- Carries a worm wheel on a slipping cone, passes its torque to an elbow's cross shaft, and ends the elbow's travel.
- Datum: the wheel's middle plane, on the shaft's axis.
- Wheel: bronze, 6 mm wide, with a tapered bore of 23 mm at the middle and 12.5° half angle.
- On the bore's small side: a keyed washer on the wheel's face, a disc spring (12.2 mm bore) pressing with 700 N, and an M12 × 0.75 nut ending at 8.7 mm. A cam begins at 9.1 mm.
- Shaft: 8 mm, with a 3 × 12 mm spring pin across it, 6.8 mm out on the large side.
- Stop: a fixed 5 mm dowel parallel to the shaft, 12 mm from its axis, starting 5.5 mm out on the large side. The hub may turn 134° between contacts.
- The clutch slips at 5.3 N m.

Everything here is round except the stop and the washer's flats, so I turn the hub from 7075 and mill the rest. It is hard-anodised, because the bronze wheel slips on it.

The cone runs from 4 mm on the large side to 2.4 mm on the small side. It ends 0.6 mm short of the wheel's face, so the washer presses on the wheel and never on the hub. A half angle of 12.5° is well above the friction angle of about 7°, so the cone does not jam.

Two flats, 10.5 mm apart, cut the M12 thread to key the washer.

A two-ended bar meets the dowel. For 134° of turn it must be 2 × 12 × sin 23° − 5 = 4.4 mm wide. A torque of 5.3 N m puts 5.3 N m / 11 mm = 480 N on it, about 80 MPa where the 3.2 mm fillets at its root end. A fall at the stop can bring more, since the clutch cannot slip there, so that is to be tested. The pin's hole crosses the 13 mm barrel square to the bar, so the 12 mm pin stays inside.

The model, in CadQuery:

```python
"""Clutch hub. Pinned to the cross shaft. Its cone carries the wheel, and its bar meets the stop."""

import math
import cadquery as cq

FLEXION_RANGE = (5, 135)
CONE_D, CONE_ANGLE, CONE_BACK, CONE_NOSE = 23, 12.5, 4, 2.4
HUB_D, HUB_END, HUB_THREAD, HUB_THREAD_END, HUB_FLAT = 13, 9.8, (12, 0.75), 8.9, 5.25
CROSS_PIN_D = 3
CROSS_PIN_Y = 6.8
STOP_R = 12
STOP_D = 5
OVERRUN = 2
SHAFT_D = 8


def sleeve(d, top, foot=0.0, edge=0.3):
    return [(d / 2 - edge, top), (d / 2, top - edge), (d / 2, foot + edge), (d / 2 - edge, foot)]


def bore(d, top, foot=0.0, edge=0.3):
    return [(d / 2 + edge, top), (d / 2, top - edge), (d / 2, foot + edge), (d / 2 + edge, foot)]


cone = lambda z: (CONE_D / 2 + z * math.tan(math.radians(CONE_ANGLE)), z)
STOP_GAP = (180 - (FLEXION_RANGE[1] - FLEXION_RANGE[0])) / 2 - OVERRUN  # degrees from the dowel's centre to the bar's, where they meet
STOP_BAR_W = 2 * STOP_R * math.sin(math.radians(STOP_GAP)) - STOP_D
HUB_OUTSIDE = [(cone(CONE_BACK)[0], HUB_END), cone(CONE_BACK), cone(-CONE_NOSE), (HUB_THREAD[0] / 2, -CONE_NOSE), *sleeve(HUB_THREAD[0], 0, -HUB_THREAD_END, 0.4)[2:]]
HUB_INSIDE, HUB_FLATS_FROM = bore(SHAFT_D + 0.02, HUB_END, -HUB_THREAD_END), -CONE_NOSE - 0.2


def stop_bar():
    top = cq.Workplane("XY", origin=(0, 0, CONE_BACK))
    return (
        top.circle(HUB_D / 2).extrude(HUB_END - CONE_BACK)
        .union(top.rect(CONE_D + 4, STOP_BAR_W).extrude(HUB_END - CONE_BACK))
        .edges("|Z")
        .edges(cq.selectors.BoxSelector((-HUB_D / 2, -HUB_D / 2, CONE_BACK), (HUB_D / 2, HUB_D / 2, HUB_END)))
        .fillet(3.2)
    )


turned = (
    cq.Workplane("XZ")
    .polyline([*HUB_OUTSIDE, *HUB_INSIDE[::-1]])
    .close()
    .revolve(360, (0, 0), (0, 1))
)
flats = (
    cq.Workplane("XY", origin=(0, 0, HUB_FLATS_FROM))
    .pushPoints([(HUB_FLAT + 1, 0), (-HUB_FLAT - 1, 0)])
    .rect(2, HUB_D)
    .extrude(-HUB_THREAD_END)
)
cross_pin = cq.Workplane("XZ", origin=(0, 0, CROSS_PIN_Y)).circle(CROSS_PIN_D / 2).extrude(HUB_D, both=True)

hub = (
    cq.Workplane("XY", origin=(0, 0, CONE_BACK))
    .circle(CONE_D)
    .extrude(-(CONE_BACK + HUB_THREAD_END))
    .union(stop_bar())
    .intersect(turned)
    .cut(flats)  # key the washer
    .cut(cross_pin)
)

result = hub
```
